This housing holds a worm drive in oil and hangs under a machine; 200 are needed a year. Take z up the output axis, with z = 0 at the worm. On top, at z = 56, sits a flange with an 88 mm spigot, 14 mm deep, and six M5 screws on 100 mm. Below are a 75 × 16 mm bearing from z = −48 and a 60 × 8 mm seal. The wheel, 82.5 mm across, enters from above.

The worm runs along y at x = −50, in bearings of 40 × 12 mm (inner face y = −37) and 35 × 11 mm (inner face y = 33). It thrusts 4.3 kN either way and enters from the front; a 47 × 7 mm cap closes its bore. Behind it turns a 55.8 mm gear, at y = 50 to 60, with a 24 mm hub from y = 44, held by an end screw. The input adapter sits at y = 84 on x = −5: 84 mm register, four M6 on 100 mm. Four M8 screws may hold one flat side instead. Two M10 × 1 plugs close the oil ports: the front one, at z = 0, is for filling and level, and the one below is the drain.

The housing needs bores on three axes and a closed oil room, so I cast it in A356 in sand, round one core, and then mill and bore it from five sides. At 200 a year a pattern pays where a die would not. The mould parts at z = 0, with 1.5 degrees of draft.

The openings follow the assembly. The 88 mm register lets the 82.5 mm wheel drop in. The gear enters through the 84 mm register and moves sideways along a slot, 59 mm high, that the room keeps clear between its screw bosses. A 12 mm hole in the back wall reaches its screw.

A 10 mm partition carries the rear worm bearing. Behind the bearing's seat a 4 mm lip remains, and 4.3 kN shears it at 4300/(π × 35 × 4) = 10 MPa. The front bearing bears, through a 1 mm shim, on a circlip in its bore.

Most walls are 4 to 8 mm thick. The outer wall beside the gear keeps 3.7 mm. The feet are milled at x = −84.5, just outside everything else on that side.

The part in FreeCAD (millimetres):

```python
"""Gear housing."""

import math
import FreeCAD as App
import Part
from FreeCAD import Vector

X, Y, Z = Vector(1, 0, 0), Vector(0, 1, 0), Vector(0, 0, 1)

AXIS_Z = 60  # height of the motor and worm axes over the milled underside; they lie at z = 0
INPUT_X = -5  # motor axis, beside the output axis
INPUT_Y = 84  # the gearbox's input face
LEAD_IN = 1
TIGHT = 0.025  # N7 round the output bearings
PITCH = {2.5: 0.45, 3: 0.5, 4: 0.7, 5: 0.8, 6: 1, 8: 1.25}
POINT = math.tan(math.radians(20))  # rise of a 140 degree drill's point
REGISTER, INPUT_REGISTER = 88, 84  # of output flange and gearbox adapter
BEARINGS = {
    "6009": (45, 75, 16), "7203": (17, 40, 12), "7202": (15, 35, 11), "6005": (25, 47, 12), "6004": (20, 42, 12), "6003": (17, 35, 10), "6201": (12, 32, 10)}
BORE_CLIPS = {35: (1.5, 37, 5.4, 3.4, 2.5, 6.8), 40: (1.75, 42.5, 5.8, 3.9, 2.5, 7), 42: (1.75, 44.5, 5.9, 4.1, 2.5, 7.1)}
CLIP_PLAY = 0.1


def bore_groove(d, z, side):
    width = BORE_CLIPS[d][0] + CLIP_PLAY
    return BORE_CLIPS[d][1], z - width * (side < 0), width


WORM_M = 2.5
WORM_D = 25
WHEEL_Z = 30
WORM_X = -(WORM_D + WORM_M * WHEEL_Z) / 2
DRAFT, STOCK = 1.5, 2.5  # the casting's draft and machining stock
DECK, LEDGE = 46, 38  # heights over the parting; the underside mirrors the top
LEFT, RIGHT, FRONT, BACK = -82, 64, -67, 80  # at the deck
CORNER = [(RIGHT, 57), (47, BACK)]  # the cut corner beside the input flange
SHOULDER = (-73, -68)  # the deck slopes down to the ledge between these
FIN_PITCH, FINS, GROOVE_R, GROOVE_DEEP, GROOVE_END, LONG_GROOVES = 7.7, 16, 2.3, 2, -43, 3
SIDE_GROOVE = (-52.5, 23)  # x, and the y where it starts
CRESTS = [(-57.7, -65, -43), (42.4, 52, 77), (50, 55, 70), (57.7, 52, 60), (42.4, -65, -55), (50, -65, -59), (57.7, -65, -57)]  # on the fins: x, y from, y to
CREST_W, CREST_H = 3, 1.2
FOOT_X, LUG_X, LUGS, LUG_TOP = -84.5, -73, [(29, 60), (-67, -37)], 46
RIB_X, RIB_W, RIB_H, RIBS = -78.5, 4.5, 4, [(7, 33), (-41, -15)]
FOOT_HOLE_Z, FOOT_THREAD = 33, 12  # four M8
BOSS_D, BOSS_TOP = 118, 56
FAR_BOSS_D = 86
INPUT_FLANGE_D, INPUT_FLANGE_T, INPUT_PCD, INPUT_THREAD, INPUT_REGISTER_L = 114, 10, 100, 10.5, 11
PAD_X, PAD_W, PAD_TIP, PAD_KNEE, PAD_TOP = -38, 22, 49, 61, 50
PLUG_BOSS_Y, PLUG_BOSS_D, PLUG_BOSS_TOP = 71.5, 19, 58  # left undrilled in this mounting position
FRONT_FACE, WORM_BOSS_D, OIL_X, OIL_BOSS_D, OIL_PORT = -71, 57, 30, 22, 10  # the front port is the filler and the level
DRAIN_AT, DRAIN_FACE = (22, 56), -49  # under the floor
ROOM = [(-78, -59), (59, -59), (59, 54), (43, 74), (-78, 74)]
ROOM_Z, ROOM_LEDGE, WHEEL_ROOM_D, PARTITION = 39, 32, 86, (38, 48)  # the partition takes the worm's thrust
GEAR_ROOM_D, GEAR_ROOM_END, KEY_HOLE_D = 59, 75, 12  # room for the transfer gear, and the way to its screw
WORM_FRONT_Y, WORM_REAR_Y, WORM_SHOULDER_D, WORM_SHIM = -37, 33, 29, 1  # inner faces of the worm's bearings
WORM_FRONT_END, WORM_REAR_END = WORM_FRONT_Y - BEARINGS["7203"][2], WORM_REAR_Y + BEARINGS["7202"][2]
FRONT_BOSS_D, FRONT_BOSS_Y, REAR_BOSS_D, REAR_BOSS_Y = 50, WORM_FRONT_Y + 2, 46, WORM_REAR_Y - 2  # round those bearings
WORM_BORE_GROOVE = bore_groove(40, WORM_FRONT_END - WORM_SHIM, -1)
CAP_D, CAP_W = 47, 7
CAP_FLOOR = FRONT_FACE + LEAD_IN + CAP_W
LOWER_BEARING_Z = -48
FAR_RELIEF_D = 67
FAR_RELIEF = 0.7
SEAL_D = 60
SEAL_W = 8
FLANGE_T = 14
FLANGE_PILOT_H = 3
FLANGE_PCD = 100
FLANGE_SCREWS = 6
SEAL_STOP_D = 56  # of the shoulders that the seals are pressed against
M5_THREAD = 9.5
OUTPUT_SEAT_D, OUTPUT_BEARING_W = BEARINGS["6009"][1] - TIGHT, BEARINGS["6009"][2]
FLANGE_TOP = FLANGE_T + FLANGE_PILOT_H
SHAFT_ENDS = (0.5 - AXIS_Z, BOSS_TOP + FLANGE_TOP)
FAR_SEAL_FLOOR = SHAFT_ENDS[0] + LEAD_IN + SEAL_W
SPACER_Z = LOWER_BEARING_Z + OUTPUT_BEARING_W


def polar(r, angle):
    return r * math.cos(math.radians(angle)), r * math.sin(math.radians(angle))


def circle_of(pcd, count, start=0):
    return [polar(pcd / 2, start + 360 * k / count) for k in range(count)]


def rounded(points, corners, grow=0):
    """A closed wire through the points; corners maps a point's index to its radius, and grow offsets a fully rounded wire outward."""
    spans = []
    for k, p in enumerate(points):
        if k not in corners:
            spans.append([p])
            continue
        r = corners[k]
        a = (points[k - 1] - p).normalize()
        b = (points[(k + 1) % len(points)] - p).normalize()
        half = a.getAngle(b) / 2
        reach = r / math.tan(half)
        centre = p + (a + b).normalize() * (r / math.sin(half))
        spans.append([centre + (q - centre).normalize() * (r + grow) for q in (p + a * reach, p, p + b * reach)])
    edges = []
    for k, span in enumerate(spans):
        last = spans[k - 1][-1]
        if (span[0] - last).Length > 1e-6:
            edges.append(Part.LineSegment(last, span[0]).toShape())
        if len(span) == 3:
            edges.append(Part.Arc(*span).toShape())
    return Part.Wire(edges)


def outline(points, u=X, v=Z, origin=Vector(0, 0, 0), corners={}):
    """A face with that outline, its points measured along u and v."""
    return Part.Face(rounded([origin + u * a + v * b for a, b in points], corners))


def slot(a, b, side):
    """A slot's wire round the centres a and b; side is its radius, square to the line between them."""
    ahead = (b - a).normalize() * side.Length
    return Part.Wire([
        Part.LineSegment(a + side, b + side).toShape(), Part.Arc(b + side, b + ahead, b - side).toShape(),
        Part.LineSegment(b - side, a - side).toShape(), Part.Arc(a - side, a - ahead, a + side).toShape()])


def tap_drill(d):
    return round(d - PITCH[d] + 0.001, 1)


def drill_depth(d, thread):
    return thread + 3 * PITCH[d]


def tapped_hole(d, thread, at, out):
    """Cutter for a blind tapped hole, from that point down; out points out of the hole."""
    r, depth = tap_drill(d) / 2, drill_depth(d, thread)
    hole = outline([(0, 0), (d / 2, 0), (d / 2, -thread), (r, -thread), (r, -depth), (0, -depth - r * POINT)]).revolve(Vector(0, 0, 0), Z, 360)
    return hole.transformed(App.Placement(at, App.Rotation(Z, out)).toMatrix())


SLOPE = math.tan(math.radians(DRAFT))
GROOVES_X = [FIN_PITCH * (k + 1 - FINS / 2) for k in range(FINS - 1)]
INPUT_BOLTS = circle_of(INPUT_PCD, 4, 45)
FOOT_HOLES = [(sum(lug) / 2, side * FOOT_HOLE_Z) for lug in LUGS for side in (1, -1)]
FLANGE_SCREWS_AT = circle_of(FLANGE_PCD, FLANGE_SCREWS, 30)


def edges_at(shape, z):
    return [e for e in shape.Edges if all(abs(v.Z - z) < 1e-4 for v in e.Vertexes)]


def fin_groove(x, start, end):
    """Cutter for the groove between two fins: along the deck from y = start, to y = end or over the front edge and down."""
    lift, bend = GROOVE_R - GROOVE_DEEP, 3.6
    top, front = DECK + lift, FRONT - lift
    stop = end if end > FRONT else front + bend
    tip = start + math.copysign(GROOVE_R, start - stop)
    axis = Vector(x, 0, top)
    groove = outline([(0, tip), (GROOVE_R, tip), (GROOVE_R, stop), (0, stop)], X, Y, axis, {1: GROOVE_R}).revolve(axis, Y, 360)
    if end == FRONT:  # it narrows toward the parting, for draft
        section = Part.Face(Part.Wire([Part.makeCircle(GROOVE_R, Vector(x, stop, top), Y)]))
        elbow = section.revolve(Vector(x, stop, top - bend), X, 90)
        flute = Part.makeLoft([
            Part.Wire([Part.makeCircle(GROOVE_R, Vector(x, front, top - bend), Z)]),
            Part.Wire([Part.makeCircle(GROOVE_R - 0.9, Vector(x, front - SLOPE * DECK, -2), Z)])], True, True)
        groove = groove.fuse([elbow, flute])
    return groove


def drafted_block(points, top, corner):
    """A block from the parting up, with that outline at its top and rounded corners."""
    corners = dict.fromkeys(range(len(points)), corner)
    return Part.makeLoft([rounded([Vector(x, y, z) for x, y in points], corners, SLOPE * (top - z)) for z in (0, top)], True, True)


def drafted_disc(x, d, y0, y1):
    """A disc along y about a line in the parting, with draft on both faces."""
    lean = SLOPE * d / 2
    disc = outline(
        [(y0, d / 2 + 1), (y0 - lean, 0), (y0, -d / 2 - 1), (y1, -d / 2 - 1), (y1 + lean, 0), (y1, d / 2 + 1)],
        Y, Z, Vector(x - d, 0, 0)).extrude(X * (2 * d))
    return disc.common(Part.makeCylinder(d / 2, y1 - y0 + 10, Vector(x, y0 - 5, 0), Y))


def housing_half():
    """One half of the casting, with its feet and cooling fins."""
    half = drafted_block([(LEFT, FRONT), (RIGHT, FRONT), *CORNER, (LEFT, BACK)], DECK, 3)
    half = half.makeFillet(2, edges_at(half, DECK))
    ledge = outline(
        [(LEFT - 5, LEDGE), (SHOULDER[0], LEDGE), (SHOULDER[1], DECK - 0.3), (SHOULDER[1] + 12, DECK + 1), (LEFT - 5, DECK + 1)],
        X, Z, Vector(0, -100, 0), {1: 4, 2: 4})
    half = half.cut(ledge.extrude(Y * 200))
    added = []
    for y0, y1 in LUGS:
        lug = drafted_block([(FOOT_X - STOCK, y0), (LUG_X, y0), (LUG_X, y1), (FOOT_X - STOCK, y1)], LUG_TOP, 2.4)
        added.append(lug.makeFillet(1.2, edges_at(lug, LUG_TOP)))
    added += [ridge(RIB_X, y0, y1, RIB_W, LEDGE, RIB_H) for y0, y1 in RIBS]
    half = half.fuse(added).removeSplitter()
    starts = [GROOVE_END] * (len(GROOVES_X) - LONG_GROOVES) + [BACK + 5] * LONG_GROOVES
    return half.cut([*(fin_groove(x, start, FRONT) for x, start in zip(GROOVES_X, starts)), fin_groove(*SIDE_GROOVE, BACK + 5)])


def ridge(x, y0, y1, width, base, height):
    r, flare = (width - 0.8) / 2, math.tan(math.radians(8))
    top = base + height
    rib = Part.makeLoft([
        slot(Vector(x, y0 + r, top - h), Vector(x, y1 - r, top - h), X * (r + h * flare)) for h in (height + 0.8, 0)], True, True)
    return rib.makeFillet(0.3 * (width - 0.8), edges_at(rib, top))


def output_boss(d, top):
    section = outline(
        [(0, DECK - 3), (d / 2 + 2.3, DECK - 3), (d / 2 + 2, DECK - 0.4), (d / 2 + SLOPE * (top - DECK), DECK + 1), (d / 2, top), (0, top)],
        corners={3: 3})
    return section.revolve(Vector(0, 0, 0), Z, 360)


def blended_section(r, top, blend):
    """Half section of a boss on the deck, with a rounded rim and a blend at its foot."""
    foot = r + 2 * SLOPE * (top - DECK)
    return outline(
        [(0, DECK - 2), (foot + blend, DECK - 2), (foot + blend, DECK - 0.2), (foot, DECK + 0.1), (r, top), (0, top)],
        corners={3: blend, 4: 1})


def top_bosses():
    plug_boss = blended_section(PLUG_BOSS_D / 2, PLUG_BOSS_TOP, 2).revolve(Vector(0, 0, 0), Z, 360)
    nose = PAD_TIP + PAD_W / 2
    # over the transfer gear; it ramps down to the deck
    side = blended_section(PAD_W / 2, PAD_TOP, 0.9)
    along = Y * (BACK - nose - 2.5)
    pad = side.revolve(Vector(0, 0, 0), Vector(0, 0, -1), 180)
    pad = pad.fuse([side.extrude(along), side.mirror(Vector(0, 0, 0), X).extrude(along)])
    ramp = [(PAD_TIP - 2 - nose, DECK + 0.6), (PAD_KNEE + 4 - nose, PAD_TOP + 1), (PAD_TIP - 2 - nose, PAD_TOP + 1)]
    pad = pad.cut(outline(ramp, Y, Z, Vector(-PAD_W, 0, 0)).extrude(X * (2 * PAD_W))).removeSplitter()
    return [plug_boss.translated(Vector(INPUT_X, PLUG_BOSS_Y, 0)), pad.translated(Vector(PAD_X, nose, 0))]


def housing_outside():
    """The casting's outside, with stock on the faces that are machined."""
    half = housing_half()
    outside = half.fuse(half.mirror(Vector(0, 0, 0), Z))
    return outside.fuse([
        output_boss(BOSS_D, BOSS_TOP + STOCK), output_boss(FAR_BOSS_D, AXIS_Z + STOCK).mirror(Vector(0, 0, 0), Z),
        output_boss(OIL_BOSS_D, STOCK - DRAIN_FACE).mirror(Vector(0, 0, 0), Z).translated(Vector(*DRAIN_AT, 0)),
        drafted_disc(INPUT_X, INPUT_FLANGE_D, INPUT_Y - INPUT_FLANGE_T, INPUT_Y + STOCK),
        drafted_disc(WORM_X, WORM_BOSS_D, FRONT_FACE - STOCK, FRONT + 5), drafted_disc(OIL_X, OIL_BOSS_D, FRONT_FACE - STOCK, FRONT + 5),
        *top_bosses(), *(ridge(x, y0, y1, CREST_W, DECK, CREST_H) for x, y0, y1 in CRESTS)]).removeSplitter()


def housing_room():
    """The oil room, which one sand core forms."""
    room = outline(ROOM, X, Y, Vector(0, 0, -ROOM_Z), dict.fromkeys(range(len(ROOM)), 5)).extrude(Z * (2 * ROOM_Z))
    room = room.makeFillet(4, edges_at(room, ROOM_Z) + edges_at(room, -ROOM_Z))
    standing = []  # what stands into the room
    for side in 1, -1:  # under the ledge
        standing.append(outline(
            [(LEFT, side * (ROOM_LEDGE - 3)), (SHOULDER[0] + 2, side * ROOM_LEDGE), (SHOULDER[1] + 5, side * (ROOM_Z + 1)), (LEFT, side * (ROOM_Z + 1))],
            X, Z, Vector(0, -100, 0)).extrude(Y * 200))
    for d, y0, y1 in (FRONT_BOSS_D, FRONT, FRONT_BOSS_Y), (REAR_BOSS_D, REAR_BOSS_Y, PARTITION[1]):  # the worm's bearing bosses, webbed to the wall
        standing.append(Part.makeCylinder(d / 2, y1 - y0, Vector(WORM_X, y0, 0), Y))
        standing.append(Part.makeBox(WORM_X - LEFT, y1 - y0, 26, Vector(LEFT, y0, -13)))
    standing.append(Part.makeBox(WORM_X + REAR_BOSS_D / 2 + 1 - LEFT, PARTITION[1] - PARTITION[0], 2 * DECK, Vector(LEFT, PARTITION[0], -DECK)))
    standing += [Part.makeCylinder(6.5, 12, Vector(INPUT_X + u, INPUT_Y - 18, v), Y) for u, v in INPUT_BOLTS]
    standing += [Part.makeCylinder(8, 18, Vector(LEFT, y, z), X) for y, z in FOOT_HOLES]
    room = room.cut(standing)
    # the transfer gear goes in along this
    gear_room = Part.Face(slot(Vector(WORM_X, PARTITION[1], 0), Vector(INPUT_X, PARTITION[1], 0), Z * (GEAR_ROOM_D / 2)))
    room = room.fuse([
        gear_room.extrude(Y * (GEAR_ROOM_END - PARTITION[1])),
        Part.makeCylinder(WHEEL_ROOM_D / 2, ROOM_Z - 5 - SPACER_Z, Vector(0, 0, SPACER_Z))])  # the wheel goes in through this
    room = room.cut(Part.makeCylinder(WHEEL_ROOM_D / 2 + 0.5, 12, Vector(0, 0, SPACER_Z - 12)))  # boss of the lower bearing
    bearing_core = SPACER_Z - LOWER_BEARING_Z - STOCK
    return room.fuse([
        Part.makeCylinder(BEARINGS["6009"][1] / 2 - STOCK, bearing_core, Vector(0, 0, SPACER_Z - bearing_core)),
        # the five cored holes
        Part.makeCylinder(REGISTER / 2 - STOCK, BOSS_TOP, Vector(0, 0, STOCK)),
        Part.makeCylinder(SEAL_STOP_D / 2 - STOCK, AXIS_Z + STOCK, Vector(0, 0, -AXIS_Z - STOCK)),
        Part.makeCylinder(INPUT_REGISTER / 2 - STOCK, INPUT_Y + STOCK - ROOM[-1][1] + 1, Vector(INPUT_X, ROOM[-1][1] - 1, 0), Y),
        Part.makeCylinder(BEARINGS["7203"][1] / 2 - STOCK, -FRONT_FACE, Vector(WORM_X, FRONT_FACE - STOCK, 0), Y),
        Part.makeCylinder(WORM_SHOULDER_D / 2 - STOCK, PARTITION[1] + 1, Vector(WORM_X, 0, 0), Y)]).removeSplitter()


def housing_machining():
    """What the mill takes off the casting."""
    far, front, rear = OUTPUT_SEAT_D / 2, BEARINGS["7203"][1] / 2, BEARINGS["7202"][1] / 2
    floor, y, width = WORM_BORE_GROOVE
    cuts = [  # the five faces
        Part.makeCylinder(BOSS_D / 2 + 1.5, 10, Vector(0, 0, BOSS_TOP)),
        Part.makeBox(200, 200, 10, Vector(-100, -100, -AXIS_Z - 10)),
        Part.makeBox(200, 10, 200, Vector(-100, FRONT_FACE - 10, -100)),
        Part.makeBox(10, 200, 200, Vector(FOOT_X - 10, -100, -100)),
        Part.makeBox(200, 10, 200, Vector(-100, INPUT_Y, -100))]
    # output bores: the flange's register, the far bearing's seat and the far seal's
    cuts.append(outline([
        (0, BOSS_TOP), (REGISTER / 2 + LEAD_IN, BOSS_TOP), (REGISTER / 2, BOSS_TOP - LEAD_IN), (REGISTER / 2, ROOM_Z - 1),
        (far + LEAD_IN, ROOM_Z - 1), (far + LEAD_IN, SPACER_Z), (far, SPACER_Z - LEAD_IN), (far, LOWER_BEARING_Z),
        (FAR_RELIEF_D / 2, LOWER_BEARING_Z), (FAR_RELIEF_D / 2, LOWER_BEARING_Z - FAR_RELIEF), (SEAL_STOP_D / 2, LOWER_BEARING_Z - FAR_RELIEF),
        (SEAL_STOP_D / 2, FAR_SEAL_FLOOR), (SEAL_D / 2, FAR_SEAL_FLOOR), (SEAL_D / 2, LEAD_IN - AXIS_Z), (SEAL_D / 2 + LEAD_IN, -AXIS_Z),
        (0, -AXIS_Z)]).revolve(Vector(0, 0, 0), Z, 360))
    # the worm's bore: the cap's seat, the circlip's groove and the two bearings' seats
    worm_axis = Vector(WORM_X, 0, 0)
    cuts.append(outline([
        (0, FRONT_FACE), (CAP_D / 2 + LEAD_IN, FRONT_FACE), (CAP_D / 2, FRONT_FACE + LEAD_IN), (CAP_D / 2, CAP_FLOOR), (front + LEAD_IN, CAP_FLOOR), (front, CAP_FLOOR + LEAD_IN),
        (front, y), (floor / 2, y), (floor / 2, y + width), (front, y + width), (front, 0),
        (rear + LEAD_IN, 0), (rear + LEAD_IN, REAR_BOSS_Y), (rear, REAR_BOSS_Y + LEAD_IN), (rear, WORM_REAR_END),
        (WORM_SHOULDER_D / 2, WORM_REAR_END), (WORM_SHOULDER_D / 2, PARTITION[1] + 1), (0, PARTITION[1] + 1)], X, Y, worm_axis).revolve(worm_axis, Y, 360))
    # the adapter's register, and the way for the transfer gear's screw and its key, which the adapter's gasket closes
    input_axis = Vector(INPUT_X, 0, 0)
    cuts.append(outline([
        (0, INPUT_Y), (INPUT_REGISTER / 2 + LEAD_IN, INPUT_Y), (INPUT_REGISTER / 2, INPUT_Y - LEAD_IN), (INPUT_REGISTER / 2, INPUT_Y - INPUT_REGISTER_L),
        (0, INPUT_Y - INPUT_REGISTER_L)], X, Y, input_axis).revolve(input_axis, Y, 360))
    cuts.append(Part.makeCylinder(KEY_HOLE_D / 2, INPUT_REGISTER_L, Vector(WORM_X, INPUT_Y - INPUT_REGISTER_L, 0), Y))
    cuts += [tapped_hole(5, M5_THREAD, Vector(u, v, BOSS_TOP), Z) for u, v in FLANGE_SCREWS_AT]
    cuts += [tapped_hole(6, INPUT_THREAD, Vector(INPUT_X + u, INPUT_Y, v), Y) for u, v in INPUT_BOLTS]
    cuts += [tapped_hole(8, FOOT_THREAD, Vector(FOOT_X, u, v), Vector(-1, 0, 0)) for u, v in FOOT_HOLES]
    # filler and drain, M10 x 1
    cuts.append(Part.makeCylinder(OIL_PORT / 2, ROOM[0][1] - FRONT_FACE + 1, Vector(OIL_X, FRONT_FACE, 0), Y))
    cuts.append(Part.makeCylinder(OIL_BOSS_D / 2 + 1.5, 10, Vector(*DRAIN_AT, DRAIN_FACE - 10)))
    cuts.append(Part.makeCylinder(OIL_PORT / 2, 1 - ROOM_Z - DRAIN_FACE, Vector(*DRAIN_AT, DRAIN_FACE)))
    return cuts


housing = housing_outside().cut(housing_room())
housing = housing.cut(housing_machining())

result = housing.removeSplitter()
Part.show(result)
```
